- Holds the left drive of a small racing robot: motor, two wheel axles and an encoder, all parallel, with gears meshing outside it.
- Datum: the motor's axis at the bracket's outer face.
- Axles, 2.99 mm: 13.75 mm ahead and 13.75 mm behind. Encoder: 29.3 mm behind. All at motor height.
- Motor (13 mm) and encoder (12 mm) sit inboard. Each has a 5 mm pilot, 1.5 mm long, and two M1.6 threads 4.5 mm either side of its shaft, fore and aft.
- Main board's underside is 7.2 mm below the axis. It has M3 nuts 14 mm ahead and behind, 10 mm inboard, and 2.05 mm holes for 2 mm dowels 19.5 mm ahead and 14 mm behind, 4.5 mm inboard.
- The track is 13 mm below the axis; wheel gears start 3.2 mm outboard.
- Each wheel brings up to 1.4 N up and 0.7 N sideways.
- One a year.

Gear centres and wheel toe matter more here than strength, so every shaft bore goes through one wall and is made in one set-up. The blank is 20 × 15 × 2 mm aluminium angle, 6063-T6, which brings wall and foot as one piece. It is sawn and milled, and the fits are reamed.

The wall's top edge follows the shafts in four lobes of 7 to 8 mm radius, joined by 2.5 mm valleys. That leaves 1.6 mm of metal behind the encoder's rear screw hole.

The 2 mm thickness takes the 1.5 mm pilots without their showing outside. Small countersinks on the inner face lead in the pilots.

The foot lies under the board, 15 mm deep, with 3.2 mm screw holes and 2 mm press holes for the dowels. Between the screws it is cut back to a 4 mm strip over 20 mm, which saves mass.

The part in build123d (millimetres):

```python
"""Left bracket."""

import functools
import math
from build123d import *

M3_HOLE = 3.2
M1_6_HOLE = 1.8
EDGE = 0.2  # width of the countersinks at the dowel holes
LEAD_IN = 0.3
MODULE = 0.5
WHEEL_TEETH = 42
ENCODER_TEETH = 20
AXLE_X = 13.75  # motor to each axle
ENCODER_X = AXLE_X + MODULE * (WHEEL_TEETH + ENCODER_TEETH) / 2 + 0.05
TYRE_D = 26.0
AXLE_Z = TYRE_D / 2
BEARING_BORE = 3.0
BOARD_T, BOARD_TOP = 1.2, 7.0
BOARD_Z = BOARD_TOP - BOARD_T
BRACKET_T = 2.0
BRACKET_Y = 55.0
BRACKET_FOOT = 15.0
BRACKET_OUT = BRACKET_Y + BRACKET_T
BRACKET_BOTTOM = BOARD_Z - BRACKET_T - AXLE_Z
LOBES = ((-AXLE_X, 8.0), (0.0, 7.5), (AXLE_X, 7.5), (ENCODER_X, 7.0))  # x, radius
BRACKET_FILLET = 2.5
FOOT_FRONT, FOOT_REAR, FOOT_GAP, FOOT_RIB = LOBES[0][0] - LOBES[0][1], 19.0, 20.0, 4.0
DOWEL_D = 2.0
DOWEL_Y = 52.5
DOWEL_FRONT = -19.5
PILOT_D = 5.0
FACE_SCREW_R = 4.5
FACE_SCREWS = [(-FACE_SCREW_R, 0), (FACE_SCREW_R, 0)]
FAN_Y = 47.0
POST_X = 14.0
ON_FLOOR = (Align.CENTER, Align.CENTER, Align.MIN)


def polar(r, degrees):
    return r * math.cos(math.radians(degrees)), r * math.sin(math.radians(degrees))


@functools.cache
def bracket_outline():
    """One lobe round each shaft, over a straight foot. The motor's axis is the origin, y is up."""
    tail_x, tail_r = LOBES[-1]
    run, rise = tail_x - FOOT_REAR, -BRACKET_BOTTOM
    slope = math.degrees(math.atan2(rise, run) - math.asin(tail_r / math.hypot(run, rise)))
    dx, dy = polar(tail_r, slope - 90)
    with BuildSketch() as outline:
        Polygon((FOOT_FRONT, BRACKET_BOTTOM), (FOOT_REAR, BRACKET_BOTTOM), (tail_x + dx, dy), (tail_x, 0), (FOOT_FRONT, 0), align=None)
        for x, r in LOBES:
            with Locations((x, 0)):
                Circle(r)
        for (x0, r0), (x1, r1) in zip(LOBES, LOBES[1:]):
            a, b, span = r0 + BRACKET_FILLET, r1 + BRACKET_FILLET, x1 - x0
            along = (a * a - b * b + span * span) / (2 * span)
            valley = (x0 + along, math.sqrt(a * a - along * along))
            Polygon((x0, 0), (x1, 0), valley, align=None)
            with Locations(valley):
                Circle(BRACKET_FILLET, mode=Mode.SUBTRACT)
    return outline.sketch


BRACKET_HOLES = {  # diameter: places along x
    M1_6_HOLE: [x + dx for x in (0, ENCODER_X) for dx, _ in FACE_SCREWS],
    BEARING_BORE: [-AXLE_X, AXLE_X],
    PILOT_D: [0, ENCODER_X],
}
FOOT_HOLES = [(x, BRACKET_OUT - FAN_Y) for x in (-POST_X, POST_X)]  # x, z
FOOT_DOWELS = [(x, BRACKET_OUT - DOWEL_Y) for x in (DOWEL_FRONT, POST_X)]


def make_right_bracket():
    """The outer face lies on z = 0; the foot reaches inward, under the main board."""
    with BuildPart() as bracket:
        extrude(bracket_outline(), BRACKET_T)
        with Locations((FOOT_FRONT, BRACKET_BOTTOM, 0)):
            Box(FOOT_REAR - FOOT_FRONT, BRACKET_T, BRACKET_FOOT, align=Align.MIN)
        with Locations((0, BRACKET_BOTTOM, FOOT_RIB)):
            Box(FOOT_GAP, 3 * BRACKET_T, BRACKET_FOOT, align=ON_FLOOR, mode=Mode.SUBTRACT)
        for d, places in BRACKET_HOLES.items():
            with Locations([(x, 0, BRACKET_T) for x in places]):
                if d == M1_6_HOLE:
                    Hole(d / 2)
                else:
                    CounterSinkHole(d / 2, d / 2 + LEAD_IN, counter_sink_angle=90)
        with Locations(Plane.XZ.offset(-BRACKET_BOTTOM)):
            with Locations(FOOT_HOLES):
                Hole(M3_HOLE / 2)
            with Locations(FOOT_DOWELS):
                CounterSinkHole(DOWEL_D / 2, DOWEL_D / 2 + EDGE, counter_sink_angle=90)
    return bracket.part


with BuildPart() as bracket:
    add(mirror(make_right_bracket(), Plane.YZ, mode=Mode.PRIVATE))

result = bracket.part
```
